A servo for model cars needs a bottom that carries its control board and keeps spray out. Datum: centre of the plan, at the lower face of the 20 × 40 mm metal case above.

- The board is 15.8 × 35.8 × 0.8 mm, its underside at z −1.1. Its corners are notched to a radius of 2.15 mm round the screw axes. It is pressed down from above, and solder tails hang 0.5 mm below it.
- Four M2 × 28 screws, with plain 2.0 mm shanks under the head, enter from below at (±7.4, ±17.4). Heads are 3.5 × 1.3 mm, and tips must reach z 26.3. Each brings a 2 × 0.5 mm O-ring.
- A seal ring of 0.7 mm cord lies between base and case, 0.2 to 0.9 mm inside the outline.
- The case has a bay 17.8 mm wide, from y −4.2 to 15.3, that can locate the base.
- Room below the case: 7 mm. The whole passes a 41 × 20.5 mm opening.
- 20,000 a year.

Ledges, seal steps and screw seats all face up or down, so one two-part mould forms them in PA6-GF30.

The screw length fixes the head seats: 28 − 26.3 puts them 1.7 mm below the case. The base is 3.8 mm deep and its corners are relieved by 0.5 mm, so the heads still lie 0.3 mm inside. Above each seat a 2.8 mm pocket squeezes the O-ring's 0.5 mm cord into 0.4 mm.

Corner posts of 2 mm radius pass the board's notches. Below them they widen to 2.8 mm and form ledges. The floor is 1.2 mm thick, which leaves 1.5 mm under the board for the solder tails.

A step 0.9 mm inside the outline carries the seal ring and meets the case, so the seam is 0.5 mm and the 0.7 mm cord closes by 0.2 mm. Two lips, 1 mm high with chamfered edges, guide the base into the bay with 0.15 mm a side.

The part in build123d (millimetres):

```python
"""Base. z = 0 is its underside; the brief's datum, the lower face of the case, lies at z = 3.8."""

from functools import cache
from build123d import *

WIDTH, LENGTH, CORNER_R = 20, 40, 1.5
DRAFT = 0.6
BASE_H = 3.3
SEAM = 0.5
CASE_Z = BASE_H + SEAM
CASE_WALL = 1.1
SEAL_INSET = 0.9
SEAL_CORNER_R = 1.2
LIP_PLAY = 0.15
LEAD_IN = 0.3
INSIDE_R = 0.4
SCREW_X, SCREW_Y = 7.4, 17.4
SCREWS = [(sx * SCREW_X, sy * SCREW_Y) for sx in (-1, 1) for sy in (-1, 1)]
SCREW_HEAD_D = 3.5
SCREW_SEAT_Z = 2.1
SCREW_CLEAR = 2.3
BAY_Y = -4.2
LOBE = 3.6
LIP_T = 0.8
LIP_H = 1
BASE_FLOOR, BASE_WALL, BASE_BEVEL, BASE_RELIEF, BASE_RELIEF_H = 1.2, 2, 0.8, 4, 0.5
LEDGE_R = 2.8
BASE_BOSS_R = 2
SCREW_SEAL_D = 2.8
SCREW_SEAL_H = 0.6
BOARD_Z = 2.7
UP = (Align.CENTER, Align.CENTER, Align.MIN)


def level(z):
    return Plane.XY.offset(z)


def outline(inset, corner_r):
    """The plan of the case, drawn in by inset."""
    with BuildSketch() as plan:
        RectangleRounded(WIDTH - 2 * inset, LENGTH - 2 * inset, corner_r)
    return plan.sketch


def at_level(sketch, z):
    return Pos(0, 0, z) * sketch


def drafted(plan, z, height, angle=DRAFT):
    """plan, extruded up or down from the level z, its walls leaning in by angle."""
    solids = []
    for face in plan.faces():
        with BuildPart() as prism:
            extrude(at_level(face, z), height, dir=(0, 0, 1))
            draft(prism.faces().filter_by(lambda f: abs(f.normal_at().Z) < 0.01), level(z), angle if height > 0 else -angle)
        solids += prism.solids()
    return solids


def lips():
    """Two lips that guide the base into the bay of the case."""
    start, end = BAY_Y + LIP_PLAY, LENGTH / 2 - CASE_WALL - LOBE - LIP_PLAY
    with BuildSketch() as plan:
        with Locations((0, (start + end) / 2)), GridLocations(WIDTH - 2 * (CASE_WALL + LIP_PLAY) - LIP_T, 0, 2, 1):
            Rectangle(LIP_T, end - start)
    return plan.sketch


def corner_posts(r):
    """A round post at each case screw, run out into the corner behind it."""
    with BuildSketch() as plan:
        for x, y in SCREWS:
            with Locations((x + (WIDTH / 4 - r) * x / SCREW_X, y + (WIDTH / 4 - r) * y / SCREW_Y)):
                RectangleRounded(WIDTH / 2, WIDTH / 2, r)
    return plan.sketch


def base_screw_holes():
    """Counterbore, seal room and clearance hole at each corner"""
    with BuildPart() as holes:
        with Locations(*SCREWS):
            Cylinder(SCREW_HEAD_D / 2 + 0.1, SCREW_SEAT_Z, align=UP)
            Cylinder(SCREW_SEAL_D / 2, SCREW_SEAT_Z + SCREW_SEAL_H, align=UP)
            Cylinder(SCREW_CLEAR / 2 - 0.05, CASE_Z, align=UP)
    return holes.part


@cache
def make_base():
    with BuildPart() as base:
        add(drafted(outline(0, CORNER_R), BASE_H, -BASE_H))
        chamfer(base.edges().group_by(Axis.Z)[0], BASE_BEVEL)
        with GridLocations(WIDTH, LENGTH, 2, 2):
            Box(2 * BASE_RELIEF, 2 * BASE_RELIEF, BASE_RELIEF_H, align=UP, mode=Mode.SUBTRACT)
        # step for the seal ring, and lips
        extrude(at_level(outline(SEAL_INSET, SEAL_CORNER_R), BASE_H), SEAM)
        extrude(at_level(lips(), CASE_Z), LIP_H)
        chamfer(base.faces().sort_by(Axis.Z)[-2:].edges().filter_by(lambda e: abs(e.center().X) > WIDTH / 2 - CASE_WALL - LIP_PLAY - 0.05), LEAD_IN)
        # room for the board, with a ledge at each corner
        for r, bottom, top in ((LEDGE_R, BASE_FLOOR, BOARD_Z), (BASE_BOSS_R, BOARD_Z, CASE_Z)):
            with BuildSketch(level(bottom)):
                Rectangle(WIDTH - 2 * BASE_WALL, LENGTH - 2 * BASE_WALL)
                add(corner_posts(r), mode=Mode.SUBTRACT)
            extrude(amount=top - bottom, mode=Mode.SUBTRACT)
        fillet(base.edges().filter_by_position(Axis.Z, BASE_FLOOR, BASE_FLOOR), INSIDE_R)
        with Locations((0, 0, CASE_Z)):
            Box(WIDTH - 2 * BASE_WALL, LENGTH, LIP_H, align=UP, mode=Mode.SUBTRACT)
        add(base_screw_holes(), mode=Mode.SUBTRACT)
    return base.part


result = make_base()
```
